A driver's floor floats on rubber and presses a switch as it sinks. We need a solid stop under it before the switch runs out of travel.

Heights count from the top of the 10 mm steel base plate. The floor's stiffening ribs, 6 thick, have their lower edges at 25 when nobody stands on it, and must land after sinking 5. At two places the rib crosses the stop from front to rear; at the other two it runs from side to side. One design should serve all four, facing the same way. A driver jumping on may put 3,000 N on a single stop. Nothing may stand out below the base plate. The place is wet. We need 200 a year.

All four stops face the same way, so one block must catch a rib lying either along it or across it. I make it 30 wide and 10 thick, laser cut from S235 and welded to the base.

It stands 20 high, which leaves the 5 mm of sinking. A rib crossing it bears on 6 × 10 = 60 mm², so 3,000 N press with 50 MPa. The 30 mm width allows 12 mm of error on each side there. A rib lying along it still has 2 mm on each side.

A tab 16 wide drops into a slot in the base and places the stop for welding. It is 9 mm long, so it ends 1 mm inside the plate's underside.

The model, in CadQuery:

```python
"""Floor stop, drawn lying flat: y is the height above the ground, with the base plate's top at y = 70, and z runs through the thickness."""

import cadquery as cq

UNDERSIDE = 60
BASE_T = 10
BASE_TOP = UNDERSIDE + BASE_T
TAB_SHORT = 1  # tabs in slots locate the plates for welding
BEARER_T = 20
LUG_TAB = 16
FLOOR_STOP = (30, 10)

width, thickness = FLOOR_STOP
tab_length = BASE_T - TAB_SHORT

result = (
    cq.Workplane("XY", origin=(0, BASE_TOP, 0))
    .box(width, BEARER_T, thickness, centered=(True, False, False))
    .union(
        cq.Workplane("XY", origin=(0, UNDERSIDE + TAB_SHORT, 0))
        .box(LUG_TAB, tab_length, thickness, centered=(True, False, False))
    )
)
```
